Needed 60 times a year: the gear on a hobby servo that pans a robot's camera, driving a 48-tooth aluminium gear of module 0.8 and 20° at 32 mm centres, with teeth 5 mm wide that start 0.9 mm above the servo output's seat. The output is a 25-tooth spline, 5.9 mm over its teeth and 3.4 mm long, with an M3 thread in its end for a 5.7 mm button head on a 7 mm washer. Two fixed screw heads, 5.7 mm across, stand 15.5 mm from the axis and 0.25 mm above the seat; the servo stalls at 2 N m, and nobody will grease the teeth regularly.

The centres leave 32 teeth: 2 x 32 / 0.8 - 48. At stall the tooth force is 2 / 0.0128 = 156 N, which bends the teeth with about 105 MPa. C360 brass carries that, runs against aluminium with little grease, and cuts cleanly for both the broached spline and the hobbed teeth.

The tips reach 13.6 mm from the axis, over the edges of the two screw heads. A 12 mm hub lifts the teeth 0.9 mm off the seat, which leaves 0.65 mm above the heads. Without it they would collide.

The spline is 3.5 mm long with 0.02 mm of play. Above it a 10 mm recess, 2.4 mm deep, sinks washer and screw head below the gear's top face. The teeth are thinned by 0.08 mm, so a small error in the centres doesn't jam them.

CAD program (FreeCAD, mm):

```python
"""Servo gear. z = 0 stands on the servo's output."""

import math
import FreeCAD as App
import Part
from FreeCAD import Vector

MODULE = 0.8
SERVO_TEETH = 32
BACKLASH = 0.08
GEAR_T = 5
SPLINE_D, SPLINE_ROOT, SPLINE_TEETH, SPLINE_L, SPLINE_PLAY = 5.9, 5.4, 25, 3.5, 0.02  # 25 tooth servo spline
GEAR_HUB_D, GEAR_HUB_H, GEAR_RECESS = 12, 0.9, 10


def spline_points(play=0.0):
    """The 25 tooth spline of a standard servo."""
    step = math.pi / SPLINE_TEETH
    radii = (SPLINE_D / 2 + play, SPLINE_ROOT / 2 + play)
    return [Vector(radii[k % 2] * math.cos(k * step), radii[k % 2] * math.sin(k * step), 0) for k in range(2 * SPLINE_TEETH)]


def gear_outline(teeth):
    """Involute teeth of 20 degrees, the first on +x."""
    pitch = MODULE * teeth / 2
    base, tip, root = pitch * math.cos(math.radians(20)), pitch + MODULE, pitch - 1.25 * MODULE
    involute = lambda r: math.tan(a := math.acos(min(base / r, 1))) - a
    half = lambda r: (math.pi * MODULE / 2 - BACKLASH) / (2 * pitch) + involute(pitch) - involute(r)
    at = lambda r, a: Vector(r * math.cos(a), r * math.sin(a), 0)
    arcs = []
    for k in range(teeth):
        mid, step = 2 * math.pi * k / teeth, 2 * math.pi / teeth
        arcs += [
            Part.Arc(*[at(r, mid - half(r)) for r in (root, pitch, tip)]),
            Part.Arc(at(tip, mid - half(tip)), at(tip, mid), at(tip, mid + half(tip))),
            Part.Arc(*[at(r, mid + half(r)) for r in (tip, pitch, root)]),
            Part.Arc(at(root, mid + half(root)), at(root, mid + step / 2), at(root, mid + step - half(root))),
        ]
    return Part.Face(Part.Wire([arc.toShape() for arc in arcs]))


teeth = gear_outline(SERVO_TEETH).translated(Vector(0, 0, GEAR_HUB_H))
gear = Part.makeCylinder(GEAR_HUB_D / 2, GEAR_HUB_H)
gear = gear.fuse(teeth.extrude(Vector(0, 0, GEAR_T))).removeSplitter()
gear = gear.cut(Part.makeCylinder(GEAR_RECESS / 2, GEAR_T, Vector(0, 0, SPLINE_L)))
points = spline_points(SPLINE_PLAY)
spline = Part.Face(Part.makePolygon(points + points[:1]))
gear = gear.cut(spline.extrude(Vector(0, 0, SPLINE_L)))

result = gear
Part.show(result)
```
